Lower shell of a toy's turning head, with motors, gears and cells inside. Datum: turning axis at the floor's underside; x right, y forward, z up.
- Turntable: 6 mm posts with 4.2 mm spigots, 1.4 mm high, at (12.3, ±10.5), (-12.3, 19.5) and (-12.3, -25.3). It is another plastic and shrinks differently. A 2.6 mm screw goes down through a foot of the gearbox and the floor into each spigot. Turning torque: 0.58 N m.
- Lid: 101.6 mm wide, flush outside. Its sockets, 5.5 mm or wider, run from z 33.4 to 34.2 at (-41.6, ±19.3), (43.3, ±13.4) and (0, ±26.5), with 2.6 mm screws.
- Gear cover: underside at z 8.9, screws at (-41, -5.5), (-20.5, 27) and (-22, -26.8).
- A loose 1.5 mm gear pin stands at (-35.7, 7.7), its foot at z 0.6.
- The battery box screws down at (15, 30.4), z 11.6. Its door takes the right rear corner.
- A gearbox hangs through the floor. Its motor's can ends at x -42.9, y -6.4, z 21; a 10 mm boss and the shaft stand out up to 3 mm further.
- The fixed base lies close below: its collar reaches z -0.4, and screw heads 38 mm from the axis reach z -0.7.
- Falls from a table. 100,000 a year.

One ABS shell carries the lid, gear cover, gearbox and battery box, so all but the gearbox locate from the same piece. The gearbox stands on the floor, but the screws in the turntable place it sideways. Four slides form the outer walls with their panel lines; the core forms the posts inside. Walls and floor are 1.8 mm, but the wall is only 0.9 mm beside the lid's two left bosses.

The turntable shrinks differently, so only the hole at (-12.3, 19.5) is close, at 4.3 mm. The one at (-12.3, -25.3) is a slot 0.4 mm longer, and the other two are 4.7 mm. The first two take the torque: 0.58 N m over 44.8 mm is 13 N each.

Six tapered posts enter the lid's sockets, and three lower ones carry the gear cover on 0.8 mm spigots. The gear pin sits in a 1.53 mm hole, because a press fit could craze ABS and the cover shuts it in anyway.

Two ribs stand behind the walking motor, so a fall cannot push it out of its cradle. The floor is cut away for the gearbox and for the turning gears.

The model, in FreeCAD:

```python
"""Head tub. x and y are the brief's; z is counted from 34.4 below the floor's underside, which lies at HEAD_Z."""

import FreeCAD as App
import Part
from FreeCAD import Vector
from math import atan2, cos, degrees, hypot, radians, sin, sqrt, tan

WALL = 1.8
DRAFT = 1.0
FINE_DRAFT = 0.6  # ribs, bores and long cores
FINE_PLAY = 0.1
LEAD_IN = 0.3
LINE_W, LINE_DEPTH = 0.7, 0.3  # panel lines
LONG_SCREW = 8
PILOT_D = 2.1
BOSS_D = 5.4
RECESS_D = 5.4
SHRINK_ROOM = 0.4  # mouldings shrink unequally: a locating slot is so much longer than wide, and a hole that locates nothing so much wider
SPIGOT_D = 4.2
SPIGOT_H = 0.8
FAST_MODULE, FAST_Z, CLUSTER_Z, CLUTCH_Z = 0.5, 8, 34, 36  # three stages from the motor to the clutch
SLOW_MODULE, PINION_Z, CRANK_Z, RING_Z = 0.6, 9, 32, 107  # from the clutch to the cranks, or to the ring gear
WHEEL_ZS = CLUTCH_Z, CLUSTER_Z, CLUSTER_Z
CRANK_STAGE = SLOW_MODULE * (PINION_Z + CRANK_Z) / 2
CRANK_SPREAD = 13 * 180 / (PINION_Z + CRANK_Z)  # a whole number of teeth lies between the two meshes, so both cranks keep one phase
CLUTCH_Y = CRANK_STAGE * cos(radians(CRANK_SPREAD))
GEAR_PIN_D = 1.5
GEAR_PIN_SLIP = GEAR_PIN_D + 0.03
BEARING_D = 4.2
END_PLAY = 0.2
FIRST_AT = 7.3
COVER_AT = 13.4
MOTOR_AT = 15.1
SHAFT_L = {"walk": 25, "turn": 17, "second": 14, "first": 10}
WALK_WAYS, TURN_WAYS = (88, 4, 115), (90, 140, 40)  # from each shaft to the next, toward the motor
TURN_PINION_ANGLE = 200
CRANK_PLANE = -2.8  # x from which the walking train's levels are counted, to the left
FEET = {"right": [(12.3, 10.5), (12.3, -10.5)], "left": [(-12.3, 19.5), (-12.3, -25.3)]}  # in the head's plan
TABLE_LOCATORS = FEET["left"]
RING_AT = 29.9
COVER_POSTS = [(-41, -5.5), (-20.5, 27), (-22, -26.8)]
MOTOR_D = 20.1
MOTOR_L = 25
HEAD_Z, HEAD_TOP, BEVEL_Z, BEVEL_X, CONE_R, CONE_SLOPE = 34.4, 75, 67, 47, 42.1, 0.75
FLOOR_TOP, LID_Z = HEAD_Z + WALL, HEAD_TOP - WALL
HEAD_R, FLAT_X, FLAT_HALF, SKIRT_X = 43.2, 50.8, 19, 46.2
FLAT_BEVEL = (48.3, 21.7)  # outer edge of the narrow facet at each end of a flat
HEAD_OUTLINE = [(32.2, -28.8), (FLAT_BEVEL[0], -FLAT_BEVEL[1]), (FLAT_X, -FLAT_HALF), (FLAT_X, FLAT_HALF), FLAT_BEVEL, (32.2, 28.8), (0, HEAD_R, "arc"), (-32.2, 28.8),
                (-FLAT_BEVEL[0], FLAT_BEVEL[1]), (-FLAT_X, FLAT_HALF), (-FLAT_X, -FLAT_HALF), (-FLAT_BEVEL[0], -FLAT_BEVEL[1]),
                (-42.8, -24.2), (-42.8, -35), (-33.3, -47.4, "arc"), (-17.9, -39.3), (0, -HEAD_R, "arc")]
FLOOR_OPENING = [(9, -22.9), (9, 22.9), (-8.4, 22.9), (-8.4, 14.2), (-11, 14.2), (-19.6, 11.7), (-19.6, -19.5), (-8.4, -19.5), (-8.4, -22.9)]
LID_SCREWS = [(-41.6, 19.3), (-41.6, -19.3), (43.3, 13.4), (43.3, -13.4), (0, 26.5), (0, -26.5)]
LID_SEAT, LID_POST_TOP, LID_BOSS_D = 70.3, 68.6, RECESS_D + 2.1
FRONT_RINGS = [(0, 53, 8.3), (0, 53, 12.8), (-40.5, 55, 5.5)]
FRONT_LINES = [[(9.5, 42), (22, 42)], [(25, 53), (33.5, 53)], [(17.5, 36), (20, 39.3), (24, 39.3)]]
FRONT_BROW, FRONT_PANEL = [(-17, 68), (17, 68)], [(16, 49.5), (16, 59), (22, 64), (25, 64), (25, 47), (18.5, 47)]
FLANK_GROOVE = [(40.5, 46), (40.5, 69)]
FLAT_BARS, FLAT_BAR = (-12.3, 0, 12.3), [(2, 63.5), (3.7, 53.5), (2.4, 49.5)]
REAR_GROOVES, GROOVE_Z, GROOVE_W = (-10, -5, 0, 5), 62, 1.4  # they run up to the top
REAR_LINES = [[(-15.5, 59), (-11, 55), (-11, 44.5)], [(-40.5, 55.5), (-36.5, 52), (-21, 52)], [(-11, 53), (-4.5, 53)]]
SCOOPS, SCOOP_R, SCOOP_DEPTH = [(1.7, 53), (42.5, 53)], 5, 0.6  # round the ends of the door's tabs
ARCH = [(40.5, 59.5), (46.5, 59.5), (46.5, 64.5), (43.5, 66.3, "arc"), (40.5, 64.5)]  # sunk panel over the right screw
BAY_ANGLE = 12
DOOR_OUTLINE, DOOR_SILL = [(9.5, -25.5), (30, -25.5), (38.9, -23.3), (45, -52), (9.5, -52)], 38
DOOR_CORNER = [(28.5, 37.3), (34, 37.3), (34, 43), (32.2, 39.2, "arc")]  # taken off its lower right corner
DOOR_SCREWS, DOOR_TAB_R = [(-4.9, 53), (36, 53)], 4.2  # x and height
DOOR_SEATS = (-40.6, -31.9)
DOOR_BOSS_D = 6
CELL_PITCH = 14.6
CELL_SINGLE = (12.2, 56.5)
CELL_LOWER = (CELL_SINGLE[0] + CELL_PITCH * sqrt(3) / 2, CELL_SINGLE[1] - CELL_PITCH / 2)
CONTACT_T = 0.2
CONTACT_H = 1.6
DOOR_CONTACT_Y = -32
BOX_MOUTH = DOOR_CONTACT_Y + CONTACT_T + CONTACT_H
BOX_WALL = 1.2
BOX_ROOM_R = 7.85
BOX_LUG = (21, 26.6, 46)


def polar(length, angle, origin=(0, 0)):
    return origin[0] + length * cos(radians(angle)), origin[1] + length * sin(radians(angle))


def turned(point, angle):
    """The point turned about zero."""
    return polar(hypot(*point), degrees(atan2(point[1], point[0])) + angle)


def level(z):
    return App.Placement(Vector(0, 0, z), App.Rotation())


def outline(points, plane=App.Placement(), grow=0.0):
    """A closed wire. (x, y, "arc") is a point on an arc between its neighbours."""
    if sum(a[0] * b[1] - a[1] * b[0] for a, b in zip(points, points[1:] + points[:1])) < 0:
        points = points[::-1]
    corners = [k for k, p in enumerate(points) if p[2:] != ("arc",)]
    places = [plane.multVec(Vector(p[0], p[1], 0)) for p in points]
    edges = []
    for a, b in zip(corners, corners[1:] + corners[:1]):
        via = (a + 1) % len(points)
        if via != b:
            edges.append(Part.Arc(places[a], places[via], places[b]).toShape())
        else:
            edges.append(Part.LineSegment(places[a], places[b]).toShape())
    wire = Part.Wire(edges)
    return wire.makeOffset2D(grow, join=2).Wires[0] if grow else wire


def window(x0, y0, x1, y1, plane=App.Placement()):
    """A rectangle by two corners."""
    return outline([(x0, y0), (x1, y0), (x1, y1), (x0, y1)], plane)


def both_sides(half):
    """A symmetric outline from its right half."""
    return half + [(-p[0], *p[1:]) for p in half[::-1]]


def prism(points, plane, depth):
    return Part.Face(outline(points, plane)).extrude(plane.Rotation.multVec(Vector(0, 0, depth)))


def strokes(lines, plane, depth, rings=(), width=LINE_W, loops=()):
    """Panel lines along open polygons, round circles (x, y, r), and round closed polygons."""
    normal = plane.Rotation.multVec(Vector(0, 0, 1))
    faces = []
    for loop in loops:
        outer, inner = (Part.Face(outline(loop, plane, grow)) for grow in (width / 2, -width / 2))
        faces += outer.cut(inner).Faces
    for line in lines:
        points = [Vector(x, y, 0) for x, y in line]
        ways = [(b - a).normalize() for a, b in zip(points, points[1:])]
        mitres = [(a + b).cross(Vector(0, 0, 1)) * (width / 2 / (1 + a.dot(b))) for a, b in zip(ways[:1] + ways, ways + ways[-1:])]
        edge = [p + m for p, m in zip(points, mitres)] + [p - m for p, m in zip(points, mitres)][::-1]
        faces.append(Part.Face(outline([(p.x, p.y) for p in edge], plane)))
    for x, y, radius in rings:
        centre = plane.multVec(Vector(x, y, 0))
        outer, inner = (Part.Face(Part.Wire(Part.Circle(centre, normal, r).toShape())) for r in (radius + width / 2, radius - width / 2))
        faces += outer.cut(inner).Faces
    return [face.extrude(normal * depth) for face in faces]


def post(at, z0, z1, d, draft=FINE_DRAFT, plane=App.Placement()):
    """A boss or a cored hole, d across at z0, that narrows by its draft toward z1."""
    height = abs(z1 - z0)
    if draft:
        shape = Part.makeCone(d / 2, d / 2 - height * tan(radians(draft)), height)
    else:
        shape = Part.makeCylinder(d / 2, height)
    shape.Placement = plane * App.Placement(Vector(at[0], at[1], z0), App.Rotation(Vector(1, 0, 0), 180 if z1 < z0 else 0))
    return shape


def bore(at, z0, z1, d, lead=LEAD_IN, draft=0):
    """A cored hole from its mouth at z0, with a lead-in."""
    tools = [post(at, z0, z1, d, draft)]
    if lead:
        tools.append(post(at, z0, z0 + (lead if z1 > z0 else -lead), d + 2 * lead, 45))
    return tools


def pilot(at, z0, z1):
    """A cored hole in which a screw forms its thread."""
    return bore(at, z0, z1, PILOT_D + 0.05, draft=DRAFT if abs(z1 - z0) < 10 else FINE_DRAFT)


def pad(wire, height, draft=DRAFT):
    """An upright extrusion that narrows by its draft away from the wire, with its corners kept sharp."""
    far = wire.makeOffset2D(-abs(height) * tan(radians(draft)), join=2).Wires[0]
    return Part.makeLoft([wire, far.translated(Vector(0, 0, height))], True, True)


def slotted_bore(at, toward, z0, z1, d, lead=0):
    """A cored slot from its mouth at z0: it holds a spigot sideways, and lets it lie nearer to a point or further from it."""
    turn = App.Rotation(Vector(0, 0, 1), degrees(atan2(toward[1] - at[1], toward[0] - at[0])))
    half = SHRINK_ROOM / 2

    def slot(z, r):
        return outline([(-half, -r), (half, -r), (half + r, 0, "arc"), (half, r), (-half, r), (-half - r, 0, "arc")],
                       App.Placement(Vector(at[0], at[1], z), turn))

    tools = [Part.Face(slot(z0, d / 2)).extrude(Vector(0, 0, z1 - z0))]
    if lead:
        depth = lead if z1 > z0 else -lead
        tools.append(Part.makeLoft([slot(z0, d / 2 + lead), slot(z0 + depth, d / 2)], True, True))
    return tools


def spigot_hole(at, locators, z0, z1, d, lead=0):
    """One of a pattern of holes for spigots: close at the first locator, a slot at the second, and wide elsewhere."""
    home, far = locators
    if at == far:
        return slotted_bore(at, home, z0, z1, d, lead)
    return bore(at, z0, z1, d if at == home else d + SHRINK_ROOM, lead)


def skin_cut(part, under, tools):
    """Sinks the tools' outlines into a curved or stepped skin, down to the body `under` it."""
    relief = tools[0].multiFuse(tools[1:]).removeSplitter().cut(under)
    return part.cut(relief)


def train(output_at, ways):
    """Place of the clutch, the two cluster gears and the motor's pinion."""
    gears = [output_at]
    for way, count in zip(ways, WHEEL_ZS):
        gears.append(polar(FAST_MODULE * (count + FAST_Z) / 2, way, gears[-1]))
    return gears


WALK_TRAIN = train((0, CLUTCH_Y), WALK_WAYS)
TURN_TRAIN = train(polar(SLOW_MODULE * (RING_Z - PINION_Z) / 2, TURN_PINION_ANGLE), TURN_WAYS)
TABLE_SCREWS = FEET["right"] + FEET["left"]
BAY = App.Placement(Vector(0, 0, 0), App.Rotation(Vector(0, 0, 1), BAY_ANGLE))
BEVEL_FOOT_X = FLAT_X - (HEAD_TOP - BEVEL_Z) * tan(radians(DRAFT))
BEVEL_LEAN = degrees(atan2(BEVEL_FOOT_X - BEVEL_X, HEAD_TOP - BEVEL_Z))


def upright_at(y):
    """The plane square to y; its sketch runs along x and up, and it looks toward -y."""
    return App.Placement(Vector(0, y, 0), App.Rotation(Vector(1, 0, 0), 90))


def head_drum(inset):
    """The head's outer body before its flats are bevelled; with an inset, what lies that far inside it."""
    low, foot = HEAD_Z + inset, CONE_R - inset * (hypot(1, CONE_SLOPE) - 1) / CONE_SLOPE
    drum = pad(outline(HEAD_OUTLINE, level(HEAD_TOP), -inset), HEAD_Z - HEAD_TOP)
    profile = [(0, low), (foot, low), (foot + 24, low + 24 * CONE_SLOPE), (foot + 24, HEAD_TOP - inset), (0, HEAD_TOP - inset)]
    bowl = Part.Face(outline(profile, upright_at(0))).revolve(Vector(0, 0, 0), Vector(0, 0, 1), 360)
    return drum.common(bowl).removeSplitter()


def head_form(inset):
    slope, edge = tan(radians(BEVEL_LEAN)), BEVEL_X - inset / cos(radians(BEVEL_LEAN))
    between = prism(both_sides([(edge + 60 * slope, HEAD_TOP - 60), (edge - slope, HEAD_TOP + 1)]), upright_at(60), 120)
    return head_drum(inset).common(between).removeSplitter()


def lid_zone():
    """All above the seam between lid and tub."""
    return prism(both_sides([(SKIRT_X - 0.6, LID_Z), (SKIRT_X, BEVEL_Z), (60, BEVEL_Z), (60, HEAD_TOP + 5)]), upright_at(60), 120)


def door_zone():
    """The corner that the door takes, with its two screw tabs."""
    zone = prism(DOOR_OUTLINE, level(DOOR_SILL), HEAD_TOP)
    zone = zone.cut(prism(DOOR_CORNER, BAY * upright_at(-24), 20))
    r = DOOR_TAB_R
    for (x, z), start, depth in zip(DOOR_SCREWS, (4, 30), (-38, -28)):
        way = 1 if x > start else -1
        tab = [(start, z - r), (x, z - r), (x + way * r, z, "arc"), (x, z + r), (start, z + r)]
        zone = zone.fuse(prism(tab, BAY * upright_at(depth), 12))
    return zone.removeSplitter()


def mirrored(lines):
    return lines + [[(-x, y) for x, y in line] for line in lines]


def make_inside(walk_motor_y, lug, first):
    """Posts and ribs."""
    shapes = [post(at, HEAD_Z, LID_POST_TOP, BOSS_D + 0.7) for at in LID_SCREWS]
    for x, y in LID_SCREWS[:2]:  # ties to the wall
        plane = App.Placement(Vector(x, y, HEAD_Z), App.Rotation(Vector(0, 0, 1), 114 if y > 0 else -114))
        shapes.append(pad(window(0, -2.2, 8, 2.2, plane), BEVEL_Z - HEAD_Z - 0.3, FINE_DRAFT))
    inside = shapes[0].multiFuse(shapes[1:])
    flank = walk_motor_y - MOTOR_D / 2 - 0.3
    inside = inside.cut(pad(window(-FLAT_X, flank, -30, flank + 2, level(LID_POST_TOP)), HEAD_Z - LID_POST_TOP, FINE_DRAFT))  # room for the walking motor
    shapes = []
    for at in COVER_POSTS:
        shapes.append(post(at, HEAD_Z, RING_AT + COVER_AT, BOSS_D + 0.2))
        shapes.append(post(at, RING_AT + COVER_AT, RING_AT + COVER_AT + SPIGOT_H, SPIGOT_D, 0))
    shapes.append(post(lug, HEAD_Z, BOX_LUG[2], BOSS_D + 0.2))
    shapes.append(post(first, HEAD_Z, RING_AT + FIRST_AT - END_PLAY, BEARING_D, 0))
    for side in (1, -1):  # behind the walking motor
        y = walk_motor_y + side * 7
        shapes.append(pad(window(-FLAT_X, y - 0.9, CRANK_PLANE - MOTOR_AT - MOTOR_L + 0.05, y + 0.9, level(HEAD_Z)), 25, FINE_DRAFT))
    for y in (-22, 14):  # under the battery box
        top = CELL_LOWER[1] - BOX_ROOM_R - BOX_WALL + (y - 0.5 - BOX_MOUTH) * tan(radians(FINE_DRAFT))
        shapes.append(pad(window(CELL_LOWER[0] - 5, y - 0.65, CELL_LOWER[0] + 5, y + 0.65, BAY * level(HEAD_Z)), top - HEAD_Z, FINE_DRAFT))
    shapes.append(pad(window(-9, BOX_MOUTH - 1.5, -3, BOX_MOUTH - 0.05, BAY * level(HEAD_Z)), 11, FINE_DRAFT))
    return inside.multiFuse(shapes).removeSplitter().common(head_form(WALL / 2))


def make_head_tub():
    clutch, second, first, motor = TURN_TRAIN
    walk_motor_y = -WALK_TRAIN[3][0]
    lug = turned(BOX_LUG[:2], BAY_ANGLE)
    inside = make_inside(walk_motor_y, lug, first)

    part = head_form(0).cut(head_drum(WALL)).cut(lid_zone()).cut(door_zone())
    front, rear, under = upright_at(55), upright_at(-20), head_form(LINE_DEPTH)
    tab_x, tab_z = turned((DOOR_SCREWS[0][0], DOOR_SEATS[0] + 0.5), BAY_ANGLE)[0], DOOR_SCREWS[0][1]
    part = part.cut(post((tab_x, tab_z), 10, 30, 2 * DOOR_TAB_R + 0.1, 0, rear))  # frees the mould's slide
    part = skin_cut(part, under, strokes(mirrored(FRONT_LINES) + [FRONT_BROW, FLANK_GROOVE], front, 33, FRONT_RINGS, loops=mirrored([FRONT_PANEL])))
    part = skin_cut(part, under, strokes(REAR_LINES, upright_at(-30), 20) + [prism(ARCH, rear, 10)])
    part = skin_cut(part, head_form(SCOOP_DEPTH), [post(at, 0, 25, 2 * SCOOP_R, 0, rear) for at in SCOOPS])
    grooves = [[(x, GROOVE_Z), (x, HEAD_TOP + 0.5)] for x in REAR_GROOVES]
    part = skin_cut(part, under.translated(Vector(0, 0, 1)), strokes(grooves, upright_at(-30), 20, width=GROOVE_W))
    for side in (1, -1):
        flat = App.Placement(Vector(side * 45, 0, 0), App.Rotation(Vector(0, 0, 1), side * 90) * App.Rotation(Vector(1, 0, 0), 90))
        part = skin_cut(part, under, [prism([(y + across, z) for across, z in both_sides(FLAT_BAR)], flat, 8) for y in FLAT_BARS])
    part = part.fuse(inside).removeSplitter()
    boss_x, boss_z = DOOR_SCREWS[1]  # way in for the battery box's boss
    part = part.cut(pad(window(boss_x - 2, BOX_MOUTH - 0.05, boss_x + DOOR_BOSS_D / 2 + 0.1, BOX_MOUTH + 2, BAY * level(boss_z)), LID_Z - boss_z, -FINE_DRAFT))
    part = part.fuse(post(first, HEAD_Z, HEAD_Z - 0.3, BEARING_D, 0)).removeSplitter()

    holes = [prism(FLOOR_OPENING, level(HEAD_Z), WALL)]
    for at, d in ((clutch, FAST_MODULE * CLUTCH_Z + 1.7), (second, 7), (motor, 6.4)):
        holes += bore(at, FLOOR_TOP, HEAD_Z, d, 0)
    holes += bore(first, RING_AT + FIRST_AT - END_PLAY, RING_AT + MOTOR_AT - SHAFT_L["first"], GEAR_PIN_SLIP, 0.2)  # this pin is shut in by the cover: a press would craze the ABS
    for at in TABLE_SCREWS:
        holes += spigot_hole(at, TABLE_LOCATORS, HEAD_Z, FLOOR_TOP, SPIGOT_D + FINE_PLAY, LEAD_IN)
    for at in COVER_POSTS:
        holes += pilot(at, RING_AT + COVER_AT + SPIGOT_H, FLOOR_TOP)
    holes += pilot(lug, BOX_LUG[2], FLOOR_TOP + 0.2)
    for at in LID_SCREWS:
        if at[0]:
            holes += pilot(at, LID_POST_TOP, LID_POST_TOP - 20)
        else:
            holes += pilot(at, LID_POST_TOP, LID_SEAT - LONG_SCREW - 1)
            holes.append(post(at, HEAD_Z, LID_SEAT - LONG_SCREW - 2.5, 3.4))
    for at in LID_SCREWS[:2]:  # room for the lid's two left bosses
        room = post(at, LID_Z, LID_POST_TOP - SPIGOT_H - 0.2, LID_BOSS_D + SHRINK_ROOM, DRAFT)
        holes.append(room.cut(post(at, HEAD_Z, LID_POST_TOP, BOSS_D + 0.7)))
    for hole in holes:
        part = part.cut(hole)
    return part.removeSplitter()


result = make_head_tub()
Part.show(result)
```
